- Carries a driverless truck's control electronics on top of its counterweight.
- Datum: the tray's middle, at the counterweight's top; y toward the forks.
- Counterweight: four upright steel slabs, each 40 mm thick as rolled, from y = -102 to 58. The first and last have M12 threads, 22 mm deep, at x = ±322, y = -82 and y = 38.
- Walls at y = -102 and y = 112, sides at x = ±396; 200 mm free above, but for the battery isolator on the +x side. It reaches in to x = 334, at y = -69 to 3 and 99 to 171 mm up, and is fitted after the tray.
- Units, with M5 screws at each end: navigation controller at x = -200 (y = ±77), safety controller at -53 (±57), relay at 17 (±57), converter at 86 (±67).
- Circuit board at x = 178: M3 at ±40 and ±50 mm from its middle.
- Battery socket on spacers: M6 at (243, 68) and (287, 68), their ends 1 mm below the tray.
- The units give off some tens of watts and weigh about 3 kg.
- 120 a year.

All units fit on one flat plate, which can be wired on a bench and lowered in as a whole. It is 690 x 196 x 6 mm of 6061-T6, laser-cut. Aluminium spreads the units' heat into the steel below, and needs no coating indoors. It weighs 2.2 kg.

Every unit screws into a thread in the plate, as nobody can reach a nut underneath. At 6 mm there is enough thread for M3, M5 and M6.

The plate reaches 40 mm past the slabs toward the forks. That puts the battery socket's two screws 10 mm beyond the slabs' edge, where their ends can stand out below.

Rolled plate varies in thickness, and over four slabs the error adds up. The two holes at the first slab are therefore round, 13.5 mm, and the two at the last are slots that allow 6 mm each way.

CAD program (CadQuery, mm):

```python
"""Control tray."""

import cadquery as cq

MIDDLE_Y = -648
BULKHEAD_Y = -868
SLAB_T = 40
SLABS = 4
SLAB_EYES = (-322, 322)  # tapped for lifting eyes and the control tray
CONTROL_TRAY, CONTROL_TRAY_Y = (690, 196, 6), -766
CONTROL_UNITS = {"Navigation controller": ((-200, 0), (200, 170, 55)), "Safety controller": ((-53, 0), (86, 130, 100)), "Safety relay": ((17, 0), (45, 130, 100)),
                 "Converter": ((86, 0), (70, 150, 40))}
SOCKET_AT = (265, MIDDLE_Y - 2)
SOCKET_SCREWS = [(u, -48) for u in (-22, 22)]
BOARD_AT = (178, 0)
BOARD_HOLES = [(u, v) for u in (-40, 40) for v in (-50, 50)]
CLEAR = {3: 3.4, 4: 4.5, 5: 5.5, 6: 6.6, 8: 9, 10: 11, 12: 13.5, 16: 17.5}


def unit_screws(at, size):
    """A unit is held by a screw at each end of its foot; a bar's foot lies across."""
    u, v = (size[0] / 2 - 8, 0) if size[0] > 2 * size[1] else (0, size[1] / 2 - 8)
    return [(at[0] + s * u, at[1] + s * v) for s in (-1, 1)]


CONTROL_SCREWS = [(x, BULKHEAD_Y + SLAB_T * (k + 0.5) - CONTROL_TRAY_Y) for x in SLAB_EYES for k in (0, SLABS - 1)]
BOARD_SPOTS = [(BOARD_AT[0] + u, BOARD_AT[1] + v) for u, v in BOARD_HOLES]

w, h, t = CONTROL_TRAY
tray = (
    cq.Workplane("XY")
    .box(w, h, t, centered=(True, True, False))
    .edges("|Z")
    .fillet(8)
    .faces(">Z")
    .workplane(origin=(0, 0, t))
    .pushPoints(CONTROL_SCREWS[::2])
    .hole(CLEAR[12])
    .pushPoints(CONTROL_SCREWS[1::2])
    .slot2D(12 + CLEAR[12], CLEAR[12], 90)  # for the scatter of the slabs' thickness
    .cutThruAll()
    .pushPoints([p for at, size in CONTROL_UNITS.values() for p in unit_screws(at, size)])
    .hole(5)
    .pushPoints(BOARD_SPOTS)
    .hole(3)
    .pushPoints([(SOCKET_AT[0] + u, SOCKET_AT[1] + v - CONTROL_TRAY_Y) for u, v in SOCKET_SCREWS])
    .hole(6)
)

result = tray
```
